Above a model helicopter's swashplate a small carriage slides on the 10 mm mast and turns with the rotor. It carries two rocking levers that keep collective pitch out of the flybar. With the mast's axis and the carriage's mid height as datum, the levers pivot on M3 screws parallel to y, on faces at (-7.5, -8.75) and (7.5, 8.75) mm. Two fixed 2 mm pins parallel to the mast, at (6.9, -4) and (-6.9, 4), must turn the carriage while it travels 4.2 mm each way. They hang from the rotor hub and, with the carriage at mid travel, end 5 mm below its mid height. Each pivot carries up to 90 N along the mast, up on one side and down on the other. There is room from 10 mm below to 17 mm above mid height. Oil and grit are present; we build 500 a year.

Opposite loads on the two pivots try to cock the carriage on the mast, so it needs a long bore and little else. I mould it in PA6-GF30 as a sleeve 14 mm long and about 13 mm in diameter, crossed by a plate 23 x 17.5 mm and 5.4 mm thick.

The bore is moulded small and reamed to 10.1 mm. Over 14 mm of length, 0.1 mm of play lets it tip only about 0.4 degrees.

The plate's two long sides are the pivot faces. Each has an M3 thread 7.6 mm deep, which passes beside the mast bore with about 1 mm of wall. The pin holes lie in the two corners that the threads leave free. They are 2.2 mm, loose enough not to fight the bore for alignment. At the bottom of the travel the pins still reach 3.5 mm into the plate.

The mould parts through the plate's middle, and the sleeve tapers 0.3 mm in diameter to each end for draft. The holes are drilled in a jig.

CAD program (build123d, mm):

```python
"""Slider."""

import math
from collections import namedtuple
from build123d import *

Bore = namedtuple("Bore", "at along d depth kind", defaults=("plain",))
Y = Vector(0, 1, 0)
Z = Vector(0, 0, 1)
SIDES = (-1, 1)
PITCH = {2: 0.4, 3: 0.5, 4: 0.7, 5: 0.8, 6: 0.75, 8: 1.0}
MAST_D = 10
NYLON_PLAY = 0.1  # of a reamed nylon bore on its bush or shaft
SLIDER_HALF = 8.75
LOWER_PIVOT = -7.5
GUIDE_PINS = [(6.9, -4), (-6.9, 4)]


def outline(corners):
    """A face through corners (u, v) or (u, v, radius)."""
    points = [Vector(c[0], c[1]) for c in corners]
    ends, edges = [], []
    for k, (c, p) in enumerate(zip(corners, points)):
        a, b = (points[k - 1] - p).normalized(), (points[(k + 1) % len(points)] - p).normalized()
        radius, half = c[2] if len(c) > 2 else 0, math.acos(a.dot(b)) / 2
        ends.append((p + a * (radius / math.tan(half)), p + (a + b).normalized() * (radius / math.sin(half) - radius), p + b * (radius / math.tan(half))) if radius else (p, None, p))
    for (start, middle, end), following in zip(ends, ends[1:] + ends[:1]):
        if middle is not None:
            edges.append(Edge.make_three_point_arc(start, middle, end))
        if (following[0] - end).length > 1e-6:
            edges.append(Edge.make_line(end, following[0]))
    face = Face(Wire(edges))
    return face if face.normal_at().Z > 0 else -face


def section(*points):
    """The half section in XZ through (diameter, z), for a revolve about Z."""
    return Plane.XZ * outline([(d / 2, z) for d, z in points])


def core(*points):
    """The same, closed along the axis."""
    return section((0, points[0][1]), *points, (0, points[-1][1]))


def along(face, way, at=(0, 0, 0)):
    """A half section and its axis, laid from Z to another way."""
    return Plane(at, z_dir=way) * face, Axis(at, way)


def oblong(x0, x1, y0, y1, z=0, radius=0):
    return Pos(0, 0, z) * outline([(x0, y0, radius), (x1, y0, radius), (x1, y1, radius), (x0, y1, radius)])


def drilled_out(bores):
    """What the drills, reamers and taps of a list take away."""
    solids = []
    for b in bores:
        drill, deep = (b.d - PITCH[b.d], b.depth + 2 * PITCH[b.d]) if b.kind == "tap" else (b.d, b.depth)
        steps = [(b.d, -0.3), (b.d, b.depth), *([(drill, b.depth), (drill, deep)] if b.kind == "tap" else [])]
        face, axis = along(section((0, -0.3), *steps, (0, deep + 0.3 * drill)), b.along, b.at)
        solids.append(Solid.revolve(face, 360, axis))
    return solids


SLIDER_BORES = [Bore((s * LOWER_PIVOT, -s * SLIDER_HALF, 0), Y * s, 3, 7.6, "tap") for s in SIDES]
SLIDER_BORES += [Bore((0, 0, 7), -Z, MAST_D + NYLON_PLAY, 15, "ream"), *(Bore((x, y, 7), -Z, 2.2, 15) for x, y in GUIDE_PINS)]
drilled = True

with BuildPart() as slider:
    extrude(oblong(-11.5, 11.5, -SLIDER_HALF, SLIDER_HALF, -2.7, 1.5), 5.4)
    revolve(core((12.9, -7), (13.2, 0), (12.9, 7)), Axis.Z)
    Hole((MAST_D - 0.4) / 2)
    if drilled:
        add(drilled_out(SLIDER_BORES), mode=Mode.SUBTRACT)

result = slider.part
```
